Between the motor of a small centrifuge and its removable tube rotor sits one part that must centre, drive and hold the rotor. Heights are above the motor's front face, in mm.

- Motor shaft: 2.3 across, ends at 12. Nothing may touch the motor's boss, which ends at 2, or two screw heads that come within 5.5 of the axis and end at 3.6.
- Rotor's socket: cone of 10 degrees a side, 7.4 across at 16, closed at 24.9. From 21.7 up it has two crossed slots, 1.8 wide, between four ribs whose points reach down to 20. Below the cone the bore is 8.7.
- Two springy claws on the rotor, 7.5 apart at their beads, can open to 8.5. They need something to hook under at a height of 7.
- Torque: 25 N mm at start. Speed: up to 7,400 rpm, so run-out matters.
- The rotor is pushed on at any angle, and should come off harder than it goes on.
- 20,000 a year.

Run-out decides the process. Turned from bar, the bore, cone and ridge are cut in one chucking and share one axis. C360 brass cuts fast and cleanly, and doesn't rust when the rotor goes back on wet.

The bore is reamed to 2.28 mm, 0.02 mm under the shaft, and grips it over a length of 8.6 mm. The foot stands 3 mm above the motor's face, clear of the boss, and at 7.4 mm across it passes between the screw heads.

The cone matches the socket. At its top, two flats leave a blade 1.6 mm thick, which has 0.2 mm of play in a slot. Its top is pointed by 30 degrees a side and leaves a land of only 0.1 mm, so it slides off the ribs' points into a slot instead of standing on them.

The ridge is 8.5 mm across. Its upper side leans by 25 degrees, which opens the claws gently; its underside is steeper, at 40 degrees, and holds them harder.

CAD program (OpenSCAD, mm):

```openscad
// Hub. Here z counts from the bench; the motor's front face lies at z = 57.5.

$fn = 96;
eps = 0.01;

HUB_D = 7.4; HUB_Z0 = 60.5; HUB_Z1 = 82; HUB_CHAMFER = 0.3;
CONE_Z = 73.5; CONE_ANGLE = 10;
BLADE_T = 1.6; BLADE_L = 5; BLADE_LAND = 0.1; BLADE_POINT = 30;
RIDGE_D = 8.5; RIDGE_Z = 64.5; RIDGE_LAND = 0.4; RIDGE_LEAD = 25; RIDGE_BACK = 40;
HUB_BORE = 2.28; HUB_BORE_L = 9.3; HUB_DRILL = 2.15; HUB_DRILL_L = 10; BORE_CHAMFER = 0.2;

// The radius of the seat that hub and rotor share.
function cone_r(z) = HUB_D / 2 - (z - CONE_Z) * tan(CONE_ANGLE);

// The hub's turned outside from its foot up, as (r, z).
function hub_outline() =
    let (r = HUB_D / 2, crest = RIDGE_D / 2)
    [
        [r - HUB_CHAMFER, HUB_Z0],
        [r, HUB_Z0 + HUB_CHAMFER],
        [r, RIDGE_Z - (crest - r) / tan(RIDGE_BACK)],
        [crest, RIDGE_Z],
        [crest, RIDGE_Z + RIDGE_LAND],
        [r, RIDGE_Z + RIDGE_LAND + (crest - r) / tan(RIDGE_LEAD)],
        [r, CONE_Z],
        [cone_r(HUB_Z1), HUB_Z1]
    ];

// the blade and its point
module blade_cut() {
    translate([0, 0, HUB_Z1])
        rotate([90, 0, 90])
            linear_extrude(2 * HUB_D, center = true)
                for (side = [0, 1])
                    mirror([side, 0])
                        polygon([
                            [BLADE_LAND / 2, eps],
                            [BLADE_LAND / 2, 0],
                            [BLADE_T / 2, (BLADE_LAND - BLADE_T) / 2 / tan(BLADE_POINT)],
                            [BLADE_T / 2, -BLADE_L],
                            [HUB_D, -BLADE_L],
                            [HUB_D, eps]
                        ]);
}

// reamed 0.02 under the shaft, and pressed on to a gauge while the shaft's rear end is backed
module bore() {
    translate([0, 0, HUB_Z0])
        rotate_extrude()
            polygon([
                [0, -eps],
                [HUB_BORE / 2 + BORE_CHAMFER, -eps],
                [HUB_BORE / 2 + BORE_CHAMFER, 0],
                [HUB_BORE / 2, BORE_CHAMFER],
                [HUB_BORE / 2, HUB_BORE_L],
                [HUB_DRILL / 2, HUB_BORE_L],
                [HUB_DRILL / 2, HUB_DRILL_L],
                [0, HUB_DRILL_L + HUB_DRILL / 2 / tan(59)]
            ]);
}

module hub() {
    difference() {
        rotate_extrude()
            polygon(concat([[0, HUB_Z0]], hub_outline(), [[0, HUB_Z1]]));
        blade_cut();
        bore();
    }
}

hub();
```
